- Steadies a live brass cable receptacle where it leaves a wire feeder's steel case, and insulates one from the other.
- Datum: the case wall's outer face on the receptacle's axis; mm.
- Wall: 1.5 thick, with a 32 hole.
- Receptacle: a 26 neck passes through the wall; a 44 head begins 3.5 outside the datum. It goes in from outside, after this part. Its inner end is held in the wire drive's outlet block, whose face is 22.5 inside the datum; its outer end is 43.5 outside.
- Around it outside: a guard, whose inside is 25.5 from the axis on two sides and over 40 on the other two.
- Load: a sideways pull from the torch cable, taken as 200 N at the receptacle's outer end. The brass gets warm at 350 A.
- One for each feeder, 120 a year.

Two jobs meet here, insulating and bearing a side load on warm brass, so the bush is turned from phenolic laminate rod. It doesn't soften at that warmth. The cable pulls 66 mm from the block that holds the receptacle, and the wall stands 21.75 mm from it, so the wall takes up to 200 × 66 / 21.75 = 607 N. They press on the thin wall with 607 / (31.7 × 1.5) = 13 MPa, which is still little.

It is a flanged sleeve. The 26.3 mm bore lets the neck slide in, and the 31.7 mm spigot drops into the wall's hole. That leaves 2.7 mm of laminate between brass and steel.

The flange is 3.5 mm thick, which fills the gap between wall and head. It is 50 mm across, 3 mm beyond the head all round, so a path over the surface from head to wall, across the chamfered rim, is 2.5 + 0.7 + 3 = 6.2 mm long. The guard's nearest sides, 25.5 mm from the axis, still pass over it with 0.5 mm to spare.

Inside the case the spigot reaches 4.5 mm past the wall, which lengthens the surface path there too.

The model, in CadQuery:

```python
"""Adapter bush."""

import cadquery as cq

FEEDER_L = 235
GUN_HEAD_Z = 26
GUN_HOLE = 32
GUN_BUSH_D = 50

KNOBS_Y = (36, FEEDER_L - 36)
OUTLET_Y = KNOBS_Y[1] + 13.5  # the face of the drive's outlet block


def make_adapter_bush():
    """It steadies the live gun adapter in the rear wall."""
    # From the rear wall's outer face.
    head = OUTLET_Y + GUN_HEAD_Z - FEEDER_L
    spigot = cq.Workplane("XY").circle((GUN_HOLE - 0.3) / 2).extrude(-6)
    return (
        cq.Workplane("XY")
        .circle(GUN_BUSH_D / 2)
        .extrude(head)
        .union(spigot)
        .faces(">Z")
        .workplane()
        .hole(26.3)
        .faces(">Z")
        .edges()
        .chamfer(0.5)
        .faces("<Z")
        .edges(cq.selectors.RadiusNthSelector(-1))
        .chamfer(0.5)
    )


result = make_adapter_bush()
```
